Two upright cheeks hold a robot's tilting camera head. This part carries them on a pan turntable and leads the cables across without showing them.

Datum: the pan axis and the turntable's flat top. x is fore and aft, y is aside.

- Turntable: 124 mm in diameter; M5 threads at x = ±40, y = ±25; an open recess 80 mm wide in its middle.
- Cheeks: feet at a height of 10, each 120 mm long, filling |y| = 48 to 62. M5 threads 13 mm deep at x = ±42, y = ±55.
- Cables: two, 3 mm thick and 6 mm wide side by side. They rise on the pan axis and enter one cheek through a 7.5 mm bore at y = 55.
- The head swings above, so nothing may stand proud between the cheeks.
- Load: 138 N sideways, 130 mm up.
- Outdoors; 20 a year.

Both sets of screws have to stay reachable, and that settles which way each goes in. The turntable's four are countersunk from above and lie flush under the head. The cheeks' four come from below. They sit 69 mm from the pan axis, so their heads lie just outside the turntable's 62 mm radius, and the cheeks come off with the head between them. They are sunk 5.2 mm, with 4.8 mm left to clamp.

The plate is 124 × 124 × 10 mm, milled from 6061. The side load makes 138 × 0.13 = 18 N m, or only 163 N on each pair of cheek screws.

A slot 9 mm wide is milled from below, from the pan axis to y = 53.5, and the cables lie in it. It is 8.5 mm deep, so a 1.5 mm roof keeps the top closed. At its end an 8 mm hole leads up into the cheek.

CAD program (OpenSCAD, mm):

```openscad
// Yoke base. z counts from the ground under the robot: the turntable's flat top, the brief's datum, is at z = 718.

$fn = 96;
eps = 0.01;

SCREW = 5;   // M5 throughout
CLEAR = 5.5;
HEAD = 8.5;
CONE = 2.24; // head of a countersunk screw over its thread, ISO 10642
YOKE_Z = 718;
YOKE_BASE = 10;
YOKE_HALF = 62;
CHEEK = [48, 62];
CHEEK_SCREWS = 42;
YOKE_SCREWS = [40, 25];

CHEEK_FOOT = YOKE_Z + YOKE_BASE;
CHEEK_MIDDLE = (CHEEK[0] + CHEEK[1]) / 2;
CABLE_W = CHEEK[1] - 7; // where the cable runs down a cheek

function corners(x, y) = [[x, y], [-x, y], [-x, -y], [x, -y]];

module rounded_rectangle(x, y, r) {
    offset(r = r) square([x - 2 * r, y - 2 * r], center = true);
}

// The holes run from z = 0 downward.
module plain(diameter, depth) {
    translate([0, 0, -depth - eps]) cylinder(d = diameter, h = depth + 2 * eps);
}

module counterbored(sunk, depth) {
    wide = ceil(HEAD + 0.5);
    translate([0, 0, -sunk]) cylinder(d = wide, h = sunk + eps);
    plain(CLEAR, depth);
}

module countersunk(depth) {
    mouth = CONE * SCREW;
    cone = (mouth - CLEAR) / 2;
    rotate_extrude()
        polygon([
            [0, eps], [mouth / 2, eps], [mouth / 2, 0],
            [CLEAR / 2, -cone], [CLEAR / 2, -depth - eps], [0, -depth - eps]
        ]);
}

module yoke_base() {
    difference() {
        translate([0, 0, YOKE_Z])
            linear_extrude(YOKE_BASE)
                rounded_rectangle(2 * YOKE_HALF, 2 * CHEEK[1], 2);

        // cable way
        translate([0, 0, YOKE_Z - eps])
            linear_extrude(YOKE_BASE - 1.5 + eps)
                hull()
                    for (y = [0, CABLE_W - 1.5])
                        translate([0, y]) circle(d = 9);
        translate([0, CABLE_W - 1.5, CHEEK_FOOT]) plain(8, YOKE_BASE);

        for (p = corners(YOKE_SCREWS[0], YOKE_SCREWS[1]))
            translate([p[0], p[1], CHEEK_FOOT]) countersunk(YOKE_BASE);

        for (p = corners(CHEEK_SCREWS, CHEEK_MIDDLE))
            translate([p[0], p[1], YOKE_Z])
                rotate([180, 0, 0]) counterbored(5.2, YOKE_BASE);
    }
}

yoke_base();
```
